Job: keep the copper off the iron in each slot of a 60 V motor stator. Twelve slots, 5,000 motors, so 60,000 a year.

The slot, measured from the shaft axis: its sides are the flanks of two parallel-sided teeth, 4.6 mm wide and 30° apart, running from 19 to 27 mm out. Its floor is a shallow V, 27.95 mm out at the middle, with R0.5 corners. At the mouth, the tips' undersides turn 49° from the flanks for 1.2 mm. The stack is 72.1 mm long, give or take 0.25 mm.

At both ends a moulded insulator stops the liner 2.3 mm beyond the iron. Its tabs, 3 mm wide, enter the V of the floor and need everything beyond 26.7 mm.

Wire is pulled in by needle and must not find bare iron. The drive trips at 110 °C, measured on the Hall board in the rear housing; the copper runs hotter than that. Every tenth of a millimetre comes off the copper's room.

Thin, tough and good for 130 °C, which leaves the copper 20 °C above the trip: that is polyester film. At 0.25 mm it stands up to the wire and costs the slot little room. The blank is cut by laser and folded hot over a form, so that it keeps its shape.

The channel follows both flanks. Its back runs straight across, short of the V in the slot's floor, which leaves the tabs their place. At the mouth, two lips 1 mm long fold over the undersides of the tooth tips, where the needle would otherwise drag wire over steel.

The length is 76.1 mm: with the liner in the middle, 2 mm stand out at each end of the stack, and 0.3 mm is left to each stop. If it slides against one stop, 1.7 mm stands out at the other end, or 1.45 mm on the longest stack. That is the shortest path from wire to iron along the film at the ends, and enough for enamelled wire at 60 V.

The model, in FreeCAD:

```python
"""Slot liner. A channel of polyester film between the coils and the iron, whose lips cover the teeth's tips. It stands out at both ends of the stack"""

import math
import FreeCAD as App
import Part
from FreeCAD import Vector

STATOR_T, PACK_SHEETS, PACK_SEAM = 0.5, (78, 66), 0.1  # two bonded packs of sheets, and the glued seam between them
STACK_L = round(sum(PACK_SHEETS) * STATOR_T + PACK_SEAM, 1)  # held to within half a sheet
SLOTS = 12
SLOT_ANGLE = 360 / SLOTS
BORE_D = 35
TOOTH_W, TOOTH_TIP, TOOTH_NECK, TOOTH_ROOT = 4.6, 18.2, 19, 27  # width, and places along the tooth
SLOT_OPENING, SLOT_R = 3.2, 0.5  # three wires wide, for a winding needle of 2.2
LINER_T, LINER_R, LINER_LIP, LINER_OVERHANG = 0.25, 0.5, 1, 2
LINER_L = STACK_L + 2 * LINER_OVERHANG


def polar(radius, angle):
    return radius * math.cos(math.radians(angle)), radius * math.sin(math.radians(angle))


def turned(point, angle):
    x, y = polar(1, angle)
    return point[0] * x - point[1] * y, point[0] * y + point[1] * x


def rounded(corners):
    """A face through corners (x, y, radius)."""
    points = [Vector(x, y, 0) for x, y, r in corners]
    edges, bends = [], []
    for i, (x, y, r) in enumerate(corners):
        corner = points[i]
        if not r:
            bends.append((corner, corner, corner))
            continue
        before = (points[i - 1] - corner).normalize()
        after = (points[(i + 1) % len(points)] - corner).normalize()
        half_angle = before.getAngle(after) / 2
        setback = r / math.tan(half_angle)
        middle = corner + (before + after).normalize() * (r / math.sin(half_angle) - r)
        bends.append((corner + before * setback, middle, corner + after * setback))
    for i, (start, middle, end) in enumerate(bends):
        edges.append(Part.LineSegment(bends[i - 1][2], start).toShape())
        if corners[i][2]:
            edges.append(Part.Arc(start, middle, end).toShape())
    return Part.Face(Part.Wire(edges))


def slot_point(along, across):
    """A point of the tooth below a slot, for a slot that lies along x."""
    return turned((along, across), -SLOT_ANGLE / 2)


def slot_corners():
    """A slot along x, from inside the bore: x, y and the radius of each corner."""
    half = math.radians(SLOT_ANGLE / 2)
    tip = ((TOOTH_TIP - SLOT_OPENING / 2 * math.sin(half)) / math.cos(half), -SLOT_OPENING / 2)
    side = [(BORE_D / 2 - 1.5, -SLOT_OPENING / 2, SLOT_R / 2), (*tip, SLOT_R / 2), (*slot_point(TOOTH_NECK, TOOTH_W / 2), SLOT_R), (*slot_point(TOOTH_ROOT, TOOTH_W / 2), SLOT_R)]
    return [*side, (TOOTH_ROOT / math.cos(half), 0, SLOT_R), *[(x, -y, r) for x, y, r in reversed(side)]]


def lip_angle():
    """How far the underside of a tooth's tip turns away from its flank."""
    along, across = turned(slot_corners()[1], SLOT_ANGLE / 2)
    return math.degrees(math.atan2(across - TOOTH_W / 2, TOOTH_NECK - along))


def liner_corners(inset):
    """The end of a lip, the corner at its root and the back corner of the slot liner, so far inside its outer face."""
    back = slot_point(TOOTH_ROOT, TOOTH_W / 2)[0] - inset
    across, half = TOOTH_W / 2 + inset, math.radians(SLOT_ANGLE / 2)
    mitre = inset * math.tan(math.radians(lip_angle() / 2))
    inward, out = polar(LINER_LIP - mitre, lip_angle())
    neck = TOOTH_NECK + mitre
    return slot_point(neck - inward, across + out), slot_point(neck, across), slot_point((back - across * math.sin(half)) / math.cos(half), across)


(lip_out, neck_out, back_out), (lip_in, neck_in, back_in) = liner_corners(0), liner_corners(LINER_T)
half = [(*back_in, LINER_R), (*neck_in, SLOT_R - LINER_T), (*lip_in, 0), (*lip_out, 0), (*neck_out, SLOT_R), (*back_out, LINER_R + LINER_T)]
liner = rounded(half + [(x, -y, r) for x, y, r in reversed(half)]).extrude(Vector(0, 0, LINER_L))

result = liner
Part.show(result)
```
